- Two a year, for a satellite whose membrane antenna is wound round a hub.
- The cap keeps four thin cloth ties, 0.08 mm thick, on the hub's end face. Each is looped round a spigot and pulls sideways with about 0.5 N.
- Datum: the hub's axis and end face.
- Four spigots of 6.4 mm diameter stand on a 23 mm square and pass through the cap into a bulkhead. They carry all the launch load.
- Four M2.5 threads, 4.5 mm deep, lie on a 12 mm square.
- The bulkhead's face is 7.3 mm from the hub's face, and nothing may touch it.
- The hub's flange is 44 mm across. Folded cloth winds past just outside it, so the cap must stay within that circle and have no sharp burrs.
- A 3 mm vent in the hub's middle must stay open. Vacuum.

Since the spigots carry the thrust, the cap only has to keep the ties from lifting off. Acetal is strong enough, mills cleanly and is kind to cloth.

The thickness is 7 mm. On top of the 0.08 mm ties it ends at 7.08 mm, which leaves 0.22 mm to the bulkhead.

The plan is a 38 mm square with 8.5 mm cut off each corner. The remaining corners lie 21.7 mm from the axis, inside the 22 mm flange radius; an uncut square would reach 26.9 mm. The M2.5 screws have 0.1 mm of play to each side in their 2.7 mm holes, so a corner can reach 21.8 mm. With only 8 mm cut off, the corners would lie at 21.95 mm, and that play could put one 0.05 mm outside the flange, where the cloth winds. The larger cut still leaves 1.2 mm of wall outside the spigot holes.

A recess 24 mm across and 3 mm deep takes the heads of the M2.5 screws, which are 2.5 mm high. The 4 mm floor below lets an 8 mm screw enter the hub by 3.9 mm. The spigot holes are 6.7 mm, so the cap never shares the spigots' load. A 3 mm centre hole continues the vent.

The model, in CadQuery:

```python
"""Hub cap."""

import cadquery as cq

CLEAR = {2: 2.2, 2.5: 2.7, 3: 3.4, 4: 4.5, 5: 5.5}
CAP, CAP_CORNER, CAP_THICK = 38, 8.5, 7  # the cut keeps the corners inside the flange, even with the screws' play
CAP_RECESS, CAP_RECESS_DEPTH, VENT = 24, 3, 3
OUTER_SCREWS, INNER_SCREWS = 23, 12  # squares on the cap
SPIGOT = 6.5
CAP_HOLES = ((OUTER_SCREWS, SPIGOT + 0.2), (INNER_SCREWS, CLEAR[2.5]))


cap = (
    cq.Workplane("XY")
    .rect(CAP, CAP)
    .extrude(CAP_THICK)
    .edges("|Z")
    .chamfer(CAP_CORNER)
    .faces(">Z")
    .workplane()
    .cboreHole(VENT, CAP_RECESS, CAP_RECESS_DEPTH)
)
for side, d in CAP_HOLES:
    cap = cap.faces(">Z").workplane().rect(side, side, forConstruction=True).vertices().hole(d)

result = cap
```
